Shipping feet for a tall switchgear block: one under each end, removed on site.

- Block: 2,032 mm long, 381 deep, 2,286 high, at most 550 kg. Take its centre of mass at mid-height and up to 30 mm behind mid-depth.
- It must not tip forward or backward until it leans 10 degrees.
- Fork arms up to 60 mm thick enter from the front, between the feet and under the block.
- Two steel angles along the block's length fasten it down, each with a flat foot 60 mm deep and 4 mm thick. Their 11 mm anchor holes lie 44.5 mm from the block's ends, 54 and 339.5 mm behind its front.
- Load: 2,700 N on each foot (550 × 9.81 / 2).
- Dry transport and storage; used once.
- Yearly need: 1,000.

Used once and then left on site, these feet should be cheap: planed pine, 89 mm square, sawn to length and drilled. Lying front to back under the block's ends, they give fork arms 89 mm of height.

The length comes from tipping. The centre of mass is 89 + 1,143 = 1,232 mm up. With 610 mm of timber the rear edge is 305 − 30 = 275 mm behind it, so the block tips at 12.6 degrees. Feet no longer than the block's 381 mm would let it go at 7.4.

Even if the block bears on its steel angles alone, they press on 2 × 60 × 81 mm of wood, which is 2,700 / 9,720 = 0.3 MPa, little for pine across the grain.

Two pilot holes line up with the anchor holes, for 3/8-inch lag screws 63.5 mm long. They are 6 mm wide, so that the thread bites, and 66 deep, so that the tip doesn't bottom.

CAD program (CadQuery, mm):

```python
"""Timber. The origin is its middle, which lies at the block's mid-depth, 190.5 mm behind the block's front; y points to the rear, z up."""

import cadquery as cq

DEPTH = 381
SHEET, THIN = 2, 1.5
TIMBER, TIMBER_LENGTH, TIMBER_EDGE = 89, 610, 4
LAG_PILOT, LAG_DEPTH = 6, 66
SIDE_REAR = DEPTH - THIN
JAMB_Y = 14
SEAT_Y = JAMB_Y + SHEET  # front face of the front steel angle, from the block's front
ANCHOR_SETBACK = 38
ANGLE_Y = (SEAT_Y, SIDE_REAR - SHEET)
ANCHOR_Y = (ANGLE_Y[0] + ANCHOR_SETBACK, ANGLE_Y[1] - ANCHOR_SETBACK)

timber = (
    cq.Workplane("XY")
    .box(TIMBER, TIMBER_LENGTH, TIMBER)
    .edges("|Y")
    .fillet(TIMBER_EDGE)
    .faces(">Z")
    .workplane(origin=(0, 0, TIMBER / 2))
    .pushPoints([(0, y - DEPTH / 2) for y in ANCHOR_Y])
    .hole(LAG_PILOT, LAG_DEPTH)
)

result = timber
```
